- Upright wall inside an instrument case, between a filter clamp on its left and pump and electronics on its right. 300 a year.
- Datum: its left face, seen from the back; y towards the door from the case's middle, z up from the case's underside, in mm.
- Floor at z 2 and back wall at y −150.5. Both take 4.2 tapping screws 16 to the left of the datum: floor at y ±100, back at z 205 and 250.
- It holds the end of the clamp's base by two M5 screws at y −12 and 66, z 145, against 40 N from a hand on the clamp's handle.
- On it: a valve on two M4 screws at y −70, z 152 and 168; a 12 mm round socket at y 70, z 114; a wire grommet for a 25 mm hole in 2 mm sheet at y −90, z 215.
- A hose crosses over it above z 349. The door side stays open beyond y 135.

Two edges need fixing, the foot and the back, and both screw rows lie on the left. So the wall is one 2 mm sheet of 5052 aluminium with two flanges folded the same way, each reaching 26 mm left of the datum. The corner where they would meet is cut away: the rear flange starts at z 32 and the foot stops 4 mm short of the back. Each fold is then free, and nothing needs welding.

The grommet sets the sheet at 2 mm. With both flanges screwed down, the wall steadies the clamp's base against the hand.

The top ends at z 347, just under the hose, and the front edge at y 120. Tapping screws get 5 mm holes and the M5 screws 6.6 mm, so the wall can shift to meet the clamp before it is tightened. It is laser-cut, folded and powder-coated.

The part in CadQuery (millimetres):

```python
"""Partition."""

import cadquery as cq

SIDES = (-1, 1)
DEPTH = 305
SHEET = 2
BEND = 2 * SHEET  # what a bend takes of each leg
OUT_Y = DEPTH / 2
IN_Y = OUT_Y - SHEET
WALL_X, WALL_H, WALL_FRONT, WALL_FLANGE = -13.5, 345, 120, 26  # partition
WALL_SCREW_X, WALL_SCREW_Y, WALL_SCREW_Z = WALL_X - 16, (-100, 100), (205, 250)
GROMMET_D, WALL_GROMMET, DATA_AT = 25, (-90, 215), (70, 114)
VALVE_AT, VALVE_PITCH = (-70, 160), 16
CLAMP_Y = 27
SIDE_PITCH = 78
PLATE_T = 12
BASE_Z = 139


def band(plane, low, high):
    """Section of bent sheet: a leg from low to high and a flange at low."""
    return (
        plane.moveTo(SHEET, high)
        .lineTo(SHEET, low + BEND)
        .tangentArcPoint((SHEET - BEND, low), relative=False)
        .lineTo(-WALL_FLANGE, low)
        .lineTo(-WALL_FLANGE, low + SHEET)
        .lineTo(SHEET - BEND, low + SHEET)
        .tangentArcPoint((0, low + BEND), relative=False)
        .lineTo(0, high)
        .close()
    )


def drill(plane, points, d, depth):
    return plane.pushPoints(points).circle(d / 2).extrude(depth)


wall = band(
    cq.Workplane("XY", origin=(0, 0, SHEET + BEND + WALL_FLANGE)), -IN_Y, WALL_FRONT
).extrude(WALL_H - BEND - WALL_FLANGE)
foot = band(
    cq.Workplane("XZ", origin=(0, WALL_FRONT, 0)), SHEET, 2 * WALL_FLANGE
).extrude(WALL_FRONT + IN_Y - BEND)

screw_x = WALL_SCREW_X - WALL_X
back = cq.Workplane("XZ", origin=(0, -IN_Y, 0))
floor = cq.Workplane("XY", origin=(0, 0, SHEET))
side = cq.Workplane("YZ")
clamps = [(CLAMP_Y + s * SIDE_PITCH / 2, BASE_Z + PLATE_T / 2) for s in SIDES]
valves = [(VALVE_AT[0], VALVE_AT[1] + s * VALVE_PITCH / 2) for s in SIDES]

result = (
    wall.union(foot)
    .cut(drill(back, [(screw_x, z) for z in WALL_SCREW_Z], 5, -3))
    .cut(drill(floor, [(screw_x, y) for y in WALL_SCREW_Y], 5, 3))
    .cut(drill(side, clamps, 6.6, 3))
    .cut(drill(side, valves, 4.5, 3))
    .cut(drill(side, [DATA_AT], 12.2, 3))
    .cut(drill(side, [WALL_GROMMET], GROMMET_D, 3))
)
```
